- One of two rails, one along each top edge of a carton slung under a drone. It guides the carton and carries a gripper arm.
- Datum: mid-length, the carton's centre plane, and the lower ends of the posts above.
- Posts: M3, at x = ±40 and ±90 mm, 56 mm from the centre plane.
- Carton: 570 mm long, 125 mm wide, its top 8.5 mm below the datum. It is pushed up from below and must not snag.
- Gripper arm: a plate whose inner face is 67.5 mm from the centre plane, with 3.4 mm holes at x = ±36 and ±62 mm, 26.5 mm down. It pulls down with 45 N.
- End stops lie on top, with 3.4 mm holes at x = ±232 mm, 56 mm out.
- Foam pads, 14 mm wide, press on the carton's top.
- 40 a year.

The posts need a level face and the gripper arm an upright one, so the section is an angle. I saw it from 6061 stock, 38.1 x 19.05 x 1.2 mm, and drill it in a jig.

The deep leg hangs outside the carton and covers the top 30 mm of its side, with 3.8 mm of play. The short leg points inward over the carton; posts and end stops meet its top, and the foam pads stick underneath. At 490 mm long, it has 11.5 mm of metal beyond the end stops' holes.

Four 3.4 mm holes take screws into the posts. The other six are 3 mm, for pressed-in studs whose heads lie flush, so the carton slides past the gripper's fixing without catching. The edges that hands and carton touch are broken on the mill, and the rail is then buffed.

The part in CadQuery (millimetres):

```python
"""Rail."""

import cadquery as cq

THIN_PLATE = 1.52
M3_CLEAR = 3.4
STUD_HOLE = 3
LOWER_Z = 555
TRAY_POST = 40
CRADLE_POST = 20
TRAY_TOP = LOWER_Z - TRAY_POST
TRAY_Z = TRAY_TOP - THIN_PLATE
CRADLE_X, CRADLE_Y = (40, 90), 56
RAIL_L, RAIL_H, RAIL_W, RAIL_T, RAIL_Y = 490, 38.1, 19.05, 1.2, 67.5
RAIL_TOP = TRAY_Z - CRADLE_POST
STOP_SCREW_X = 232
GRIP_STUDS = [(x, 467) for x in (-62, -36, 36, 62)]  # flush inside the rail
RAIL_HOLES = [(s * x, M3_CLEAR) for s in (-1, 1) for x in CRADLE_X] + [(s * STOP_SCREW_X, STUD_HOLE) for s in (-1, 1)]


def make_rail():
    """The corner of the angle lies on x; its deep leg points to +z and its short leg to +y.
    So it's drawn upside down: z runs down from the posts' lower ends, and y inward from 67.5 mm outside the carton's centre plane."""
    rail = (
        cq.Workplane("YZ")
        .polyline([(0, 0), (RAIL_W, 0), (RAIL_W, RAIL_T), (RAIL_T, RAIL_T), (RAIL_T, RAIL_H), (0, RAIL_H)])
        .close()
        .extrude(RAIL_L / 2, both=True)
    )
    for x, d in RAIL_HOLES:
        rail = rail.cut(cq.Workplane("XY").center(x, RAIL_Y - CRADLE_Y).circle(d / 2).extrude(RAIL_T))
    studs = (
        cq.Workplane("XZ")
        .pushPoints([(x, RAIL_TOP - z) for x, z in GRIP_STUDS])
        .circle(STUD_HOLE / 2)
        .extrude(-RAIL_T)
    )
    return rail.cut(studs)


result = make_rail()
```
